On a robot's elbow, a 27 mm cable harness must enter the housing through a hole in its front wall. A hood covers that hole and holds the harness's gland.

Datum: the hole's centre on the housing's flat front face.
- The hole is 44 across. Four M5 threads stand at 60 to either side, 19 above and below. A gasket takes up 0.8.
- A gear case overhangs the place: its underside is 34 above the centre, and it reaches 145 forward.
- The harness comes from the right, through an M40 gland with a lock nut 46 across flats. Inside, its cables fan out and turn back into the hole.
- An M32 connector for the user, nut 40 across flats, faces down.
- The harness pulls with about 50 N as the arm swings.
- Foam dust must stay out.
- 200 a year.

The gland's nut sets the height. It is 53 across corners, and 54 inside plus two 4 mm walls make 62. Centred on the hole, the hood's top is at 31, which leaves 3 mm under the gear case. The inside corners have a radius of 3, which leaves 48 of flat wall for the nut to seat on. So the nut is held with two flats level, 46 high, while the gland is turned from outside.

The gland sits in the right wall, 95 ahead of the housing. That gives the cables a wide turn back, and its nut just clears the front wall. The connector's hole is in the floor beside it.

At 200 a year a mould for this five-sided box with holes in two directions wouldn't pay, so it is sintered in PA12, which is tough and dense enough to keep dust out once painted.

A foot 6 mm thick and 136 wide takes the four screws outside the box, with room for their heads. 50 N at the gland tips the hood with 4.8 N m, about 20 N on each of the two far screws. The front edges are chamfered by 3 mm.

The part in FreeCAD (millimetres):

```python
"""Cable hood. Shuts the harness way under the gear case and carries the harness's gland.

Drawn from the elbow's axis: x forward, y left, z up. The hole's centre on the housing's front face is at (135, 0, 21).
"""

import FreeCAD as App
import Part
from FreeCAD import Vector

CLEARANCE = {3: 3.4, 4: 4.5, 5: 5.5, 6: 6.6, 8: 9, 10: 11, 12: 13.5, 16: 18.5}
GASKET_GAP = 0.8
HOUSING_FRONT = 135
HOOD_FRONT, HOOD_HALF, HOOD_Z = 262, 52, (-10, 52)


def prism(y0, y1, z0, z1, radius, x0, x1):
    """A block from x0 to x1, with its four edges along x rounded."""
    box = Part.makeBox(x1 - x0, y1 - y0, z1 - z0, Vector(x0, y0, z0))
    return box.makeFillet(radius, [e for e in box.Edges if e.BoundBox.XLength > 1])


HOOD_SCREWS = [(s * (HOOD_HALF + 8), z) for z in (2, 40) for s in (1, -1)]
HOOD_MID = sum(HOOD_Z) / 2

HOOD_WALL, HOOD_FLANGE, HOOD_INLET_X, HOOD_OUTLET = 4, 6, 230, (232, 8)
HOOD_BACK = HOUSING_FRONT + GASKET_GAP
# Threads of the fittings that a lock nut holds in a wall
JUNCTION_M = 32
HARNESS_GLAND_M = 40


def shell(less, start):
    return prism(less - HOOD_HALF, HOOD_HALF - less, HOOD_Z[0] + less, HOOD_Z[1] - less, 7 - less, start, HOOD_FRONT - less)


hood = shell(0, HOOD_BACK)
hood = hood.makeChamfer(3, [e for e in hood.Edges if e.CenterOfMass.x > HOOD_FRONT - 0.01])
foot = prism(-HOOD_HALF - 16, HOOD_HALF + 16, HOOD_Z[0], HOOD_Z[1], 6, HOOD_BACK, HOOD_BACK + HOOD_FLANGE)
hood = hood.fuse(foot).removeSplitter()
hood = hood.cut(shell(HOOD_WALL, HOOD_BACK))

for y, z in HOOD_SCREWS:
    hood = hood.cut(Part.makeCylinder(CLEARANCE[5] / 2, HOOD_FLANGE, Vector(HOOD_BACK, y, z), Vector(1, 0, 0)))
hood = hood.cut(Part.makeCylinder((HARNESS_GLAND_M + 0.6) / 2, HOOD_WALL, Vector(HOOD_INLET_X, -HOOD_HALF, HOOD_MID), Vector(0, 1, 0)))
hood = hood.cut(Part.makeCylinder((JUNCTION_M + 0.6) / 2, HOOD_WALL, Vector(HOOD_OUTLET[0], HOOD_OUTLET[1], HOOD_Z[0])))

result = hood.removeSplitter()
Part.show(result)
```
